- A battery compartment in a robotic mower has a small window in its roof, into which the battery's sprung latch rises. This part keeps rain from entering there.
- Datum: the window's centre. The window is 16 mm wide and 7.3 mm long.
- Round it is a flat, smooth plastic pad, 13 mm to each side, 10.6 mm ahead and 7 mm behind. A rubber cap's lip begins just behind the pad.
- The latch's tip stops 0.6 mm below the pad's surface and must stay free.
- The window is never opened. Splashes reach it, and so does a hose's jet, in thin sheets, through two slots 1.2 mm wide in the hatch above it.
- 30,000 pieces a year.

Nothing ever passes through this window, so a flat patch is enough; a moulded lid would need a tool and a seal of its own. I cut the patch from 0.5 mm polycarbonate film with adhesive on its back, using a steel-rule die.

It measures 24 × 14 mm. That leaves a bonded border of 4 mm at the sides and about 3.2 mm or more at front and rear, and it stays on the pad, clear of the rubber cap's lip.

At 0.5 mm the film spans the 7.3 mm opening without sagging onto the latch, which has only 0.6 mm of room. A hose's jet of 12.5 l/min from a 6.3 mm nozzle comes at 6.7 m/s, so it presses on the film with at most 0.022 MPa and bends it by less than 0.01 mm. The corners have a 2 mm radius, because a square corner is where a film starts to peel.

The part in CadQuery (millimetres):

```python
"""Latch film. The origin is the middle of its underside, which lies on the pad 0.15 mm ahead of the window's centre; y points to the rear."""

import cadquery as cq

FILM = 0.5

result = cq.Workplane("XY").rect(24, 14).extrude(FILM).edges("|Z").fillet(2)
```
